A module's output rod both slides and turns. This piece is its rear half: it takes the torque from a bush and reaches out at the back.

Datum: the rear face of the output rod, with the stroke drawn in.
- The output rod has a socket 11.97 mm square, its corners cut to Ø13.97, 18 mm deep, followed by a Ø11.9 hole to 22 mm. The joint must hold without screws.
- A bronze bush, 12.1 mm square with sharp corners, lies from 4.5 to 24.5 mm behind the datum. A soft square seal is behind it, then a Ø17 bore that ends at 112 mm.
- The stroke is 125 mm forward at 500 mm/s. At its end the piece must still stand 45 mm out of that bore.
- Torque is up to 26.7 N m, both ways.
- It is fed in tail first, through bush and seal.
- Customers fix a light cam to the tail with an M6 screw.
- Shop air and handling; 1,500 a year.

Bore end, stroke and projection add up to 112 + 125 + 45 = 282 mm. The square is 291.5 mm long, so 54.5 mm still stand out at the end of the stroke, 9.5 mm more than needed. Drawn square bar of stainless 420 comes close to shape. It is sawn, its ends are turned, the running length is induction hardened, and the flats are ground from 12.5 to 12 mm for the bush and seal.

At 26.7 N m the square sees 26,700 / (0.208 × 12³) = 74 MPa of shear, a small part of the tempered bar's 600 MPa yield. The bar's own R1.3 corners stay unground. They lie on Ø16.6, clear of the bush's corners and the Ø17 bore.

The front end becomes a tenon: the same flats, with corners turned to Ø14, pressed in with 0.03 mm of interference. A short Ø11.8 nose leads it into the socket. At the tail all four flats slope in by 0.5 mm at 30°, so the edge enters the bush and does not cut the seal's lip. The M6 is 14 deep.

The model, in FreeCAD:

```python
"""Square rod, built along Z from its tail's end at z = 0 to the front; the datum, the output rod's rear face, is at z = SQUARE_L (291.5)."""

import FreeCAD as App
import Part
from FreeCAD import Vector
from math import radians, sqrt, tan

M6 = (6, 1, 5)  # diameter, pitch, core
DRILL_POINT, MOUTH = 140, 0.3  # point angle, and the chamfer of a hole's mouth
RING_L = 20
REAR_L = 27.5
FRONT_L = 23
FLANGE_L = 17.5
X_REAR = RING_L
X_FRONT = X_REAR + REAR_L
X_FLANGE = X_FRONT + FRONT_L
X_BARREL = X_FLANGE + FLANGE_L
PILOT_SEAT = 3
SQUARE, SQUARE_BAR, SQUARE_BAR_R, X_TAIL = 12, 12.5, 1.3, -205
TAIL_LEAD, TAIL_ANGLE = 0.5, 30  # on all four flats, for the bush and the seal's lip
END_TAP = 14  # thread depth of the M6 in the tail
X_PISTON = X_BARREL + PILOT_SEAT
STUB_HEAD = 1.5
CRIMP_L = 3
X_ROD = X_PISTON - CRIMP_L - STUB_HEAD
SQUARE_L = X_ROD - X_TAIL
TENON_D = 14
TENON_L = 18
TENON_NOSE = 2
SOCKET_PILOT = 11.9
TENON_OUT = [(SQUARE * sqrt(2), SQUARE_L - 4), (TENON_D, SQUARE_L),
             (TENON_D, SQUARE_L + TENON_L - 0.3), (TENON_D - 2 * 0.3, SQUARE_L + TENON_L),
             (SOCKET_PILOT - 0.1, SQUARE_L + TENON_L), (SOCKET_PILOT - 1, SQUARE_L + TENON_L + TENON_NOSE)]


def outer(corners):
    """Points of an outside contour given as (diameter, z), from the axis at the rear to the axis at the front."""
    return [(0, corners[0][1]), *[(d / 2, z) for d, z in corners], (0, corners[-1][1])]


def spun(points):
    """The solid that a closed (radius, z) outline sweeps about Z."""
    outline = [Vector(r, 0, z) for r, z in points]
    section = Part.Face(Part.makePolygon(outline + outline[:1]))
    return section.revolve(Vector(0, 0, 0), Vector(0, 0, 1), 360)


def point(d):
    """Length of a drill's point."""
    return d / 2 / tan(radians(DRILL_POINT / 2))


def core_depth(thread, depth):
    d, pitch, core = thread
    return depth + 3 * pitch


def tapped(thread, depth):
    """A blind tapped hole from z = 0 downward."""
    d, pitch, core = thread
    r, drill = d / 2, core_depth(thread, depth)
    rim = [(r + MOUTH, 1), (r + MOUTH, 0), (r, -MOUTH)]
    return spun([(0, 1), *rim, (r, -depth), (core / 2, -depth), (core / 2, -drill), (0, -drill - point(core))])


def rounded_square(z, across, corner):
    """The outline of a square with round corners, centred on Z at height z."""
    half = across / 2
    flat = half - corner
    mid = flat + corner / sqrt(2)
    edges = []
    for k in range(4):
        turn = App.Rotation(Vector(0, 0, 1), 90 * k)
        a, b, m, c = [turn.multVec(Vector(x, y, z)) for x, y in ((half, -flat), (half, flat), (mid, mid), (flat, half))]
        edges += [Part.LineSegment(a, b).toShape(), Part.Arc(b, m, c).toShape()]
    return Part.Wire(edges)


tail, lead = SQUARE - 2 * TAIL_LEAD, (SQUARE_BAR - SQUARE) / 2 + TAIL_LEAD
end = SQUARE_L + TENON_L + TENON_NOSE

tail_end = rounded_square(0, tail, SQUARE_BAR_R - lead)
bar_end = rounded_square(lead / tan(radians(TAIL_ANGLE)), SQUARE_BAR, SQUARE_BAR_R)
rod = Part.makeLoft([tail_end, bar_end], True, True)
rod = rod.fuse(Part.Face(bar_end).extrude(Vector(0, 0, end))).removeSplitter()  # drawn bar
rod = rod.common(Part.makeBox(SQUARE, SQUARE, 2 * end, Vector(-SQUARE / 2, -SQUARE / 2, -end)))  # ground on its flats
rod = rod.common(spun(outer([(TENON_OUT[0][0], 0), *TENON_OUT])))
rod = rod.cut(tapped(M6, END_TAP).rotated(Vector(0, 0, 0), Vector(1, 0, 0), 180))

result = rod
Part.show(result)
```
